A double shaft shredder that may weigh up to 9 t stands on a platform with eight legs, and this upright must serve at any of the eight places. Measured from the floor, it stands on a foot plate whose top is at 10 mm and carries a deck whose underside is at 1,210; beams 100 wide and 100 high meet it at 80 to 180 and 1,110 to 1,210, on two faces at the corners and three at the middle legs, braces 100 wide land on it at 180 to 288 or 660 to 773, and at the corners flat plates lie across its outer faces and those of the beams. The four middle legs may have to carry everything, including a 500 kg load of waste, which is 9,500 x 9.81 / 4 = 23 kN each; the site is roofed but dusty and wet, and 320 legs are needed a year.

Beams and braces arrive from up to three sides, so the leg needs flat faces all round: a square hollow section in S235, sawn to length, welded into the platform and painted with it.

The load doesn't set the section. With 5 mm walls the tube has about 1,850 mm², so 23 kN gives 23,000 / 1,850 = 12 MPa. The width of 100 comes from the beams: at the same width, the outer faces of leg and beam are flush, and the corner plates lie flat on both.

The length is 1,210 - 10 = 1,200 mm. Both ends are sawn square, because one bears on the foot plate and the other carries the deck. There are no holes, notches or mitres. The beams and braces are cut to fit the leg instead, so one piece serves at the corners and in the middle, either way up.

The model, in build123d:

```python
"""Leg, drawn lying along x. Its lower end is on x = 0, which is 10 mm above the floor, and one side lies on z = 0."""

from math import radians, tan
from build123d import *

DECK_T = 10
DECK_Z = 1220
TUBE, TUBE_WALL, TUBE_R = 100, 5, 8
FOOT_T = 10
FRAME_TOP = DECK_Z - DECK_T


def outline(points, plane=Plane.XY):
    with BuildSketch(plane) as sketch:
        with BuildLine():
            Polyline(*points, close=True)
        make_face()
    return sketch.sketch


length = FRAME_TOP - FOOT_T
depth = TUBE
start = 0
end = 0

with BuildPart() as tube:
    with BuildSketch(Plane.YZ.offset(-2 * depth)):
        with Locations((0, depth / 2)):
            RectangleRounded(TUBE, depth, TUBE_R)
            RectangleRounded(TUBE - 2 * TUBE_WALL, depth - 2 * TUBE_WALL, TUBE_R - TUBE_WALL, mode=Mode.SUBTRACT)
    extrude(amount=length + 4 * depth)
    cuts = [(x + z * tan(radians(mitre)), z) for x, mitre, z in ((0, start, -1), (length, end, -1), (length, end, depth + 1), (0, start, depth + 1))]
    extrude(outline(cuts, Plane.XZ), TUBE, both=True, mode=Mode.INTERSECT)

result = tube.part
```
